This link of a small robot arm joins the shoulder joint to the elbow joint, whose facing ports stand 152 mm apart, face to face, on one axis. Each port has an 82 mm bore 10.5 mm deep, a 93 mm face, a 3 mm dowel standing 2 mm out of that face at 43.75 mm radius (both dowels on the same side), and 24 evenly spaced radial holes for M3 x 10 countersunk screws, 4.5 mm inside the face and the first 7.5° from the dowel. The link carries up to 107 N m of bending, lets a 5 mm wire bundle through, takes a hose strap round its middle, and is needed 500 times a year, as light as is sensible.

The link must be stiff, hollow and exactly clocked at both ends. A round tube does this, and its closed section also resists twist. At 500 a year I cast it in sand round a core, in A356, and turn both ends; from solid bar, most of the metal would be cut away.

Each end has a spigot 10 mm long with 0.02 mm of play in its port. Its bore is only 68 mm, which leaves a 7 mm wall for the M3 threads. A 3.02 mm hole in each face takes the dowel.

Between the ends the wall thins to 4.5 mm at the middle, and to 4.2 mm about 13 mm to either side of it, where the smooth outside dips toward the straight-sided core. The outside narrows from 95 to 81 mm, which saves weight and gives the strap a waist to sit in. At the weakest place there the section modulus is about 18,800 mm³, so 107 N m gives 5.7 MPa. That is low for this alloy; casting and stiffness set the wall, not strength.

The model, in FreeCAD:

```python
"""Upper arm."""

import math

import FreeCAD as App
import Part
from FreeCAD import Vector

UPPER_ARM = 274
SPIGOT = 10
SEAM_SCREW_AT = 4.5
SEAM_FIT = 0.02
DOWEL_D = 3
DOWEL_PLAY = 0.02
LEAD_IN = 0.5
PORT_X = 61
PORT_D = 95
LAND_D = 93
SPIGOT_D = 82
SEAM_SCREWS = 24
LENGTH = UPPER_ARM - 2 * PORT_X
WAIST_D = 81
BORE_D = 68
WALL = 4.5


def polar(r, angle, z=0):
    return Vector(r * math.cos(math.radians(angle)), r * math.sin(math.radians(angle)), z)


def spaced(count):
    """Even angles, half a step off +x."""
    return [180 / count + k * 360 / count for k in range(count)]


def turn(corners):
    """Revolves a half section (r, z) about the z axis."""
    points = [Vector(r, 0, z) for r, z in corners]
    section = Part.Face(Part.makePolygon(points + points[:1]))
    return section.revolve(Vector(0, 0, 0), Vector(0, 0, 1), 360)


def spun(points):
    """The solid inside a smooth outline (r, z); its seam looks along -x."""
    (r0, z0), (r1, z1) = points[0], points[-1]
    outline = Part.BSplineCurve()
    outline.interpolate([Vector(-r, 0, z) for r, z in points])
    ends = Part.makePolygon([Vector(-r1, 0, z1), Vector(0, 0, z1), Vector(0, 0, z0), Vector(-r0, 0, z0)])
    section = Part.Face(Part.Wire([outline.toShape(), *ends.Edges]))
    return section.revolve(Vector(0, 0, 0), Vector(0, 0, 1), 360)


def waist(less=0):
    end, thin = PORT_D / 2, WAIST_D / 2
    return [(thin + (end - thin) * share - less, LENGTH * k / 6) for k, share in enumerate((1, 0.58, 0.17, 0, 0.17, 0.58, 1))]


def arm_room():
    """The cored bore, with thicker ends for the screws"""
    r, inner = BORE_D / 2, waist(WALL)[1:-1]
    half = [(r, -SPIGOT), (r, 2), (inner[0][0] + 1, 10), *inner[:2]]
    return turn([(0, -SPIGOT), *half, inner[2], *((x, LENGTH - z) for x, z in half[::-1]), (0, LENGTH + SPIGOT)])


far_end = App.Placement(Vector(0, 0, LENGTH), App.Rotation(Vector(1, 0, 0), 180))
ends = [App.Placement().toMatrix(), far_end.toMatrix()]

spigot_r = (SPIGOT_D - SEAM_FIT) / 2
spigot = turn([(0, -SPIGOT), (spigot_r - LEAD_IN, -SPIGOT), (spigot_r, -SPIGOT + LEAD_IN), (spigot_r, 0), (0, 0)])

dowel_r = (LAND_D + SPIGOT_D) / 4
holes = [Part.makeCylinder(3 / 2, 10, polar(SPIGOT_D / 2 - 9, a, -SEAM_SCREW_AT), polar(1, a)) for a in spaced(SEAM_SCREWS)]
holes.append(Part.makeCylinder((DOWEL_D + DOWEL_PLAY) / 2, 4, Vector(dowel_r, 0, -1)))

part = spun(waist()).multiFuse([spigot.transformed(end) for end in ends]).removeSplitter()
part = part.cut(arm_room())
part = part.cut([hole.transformed(end) for end in ends for hole in holes])

result = part
Part.show(result)
```
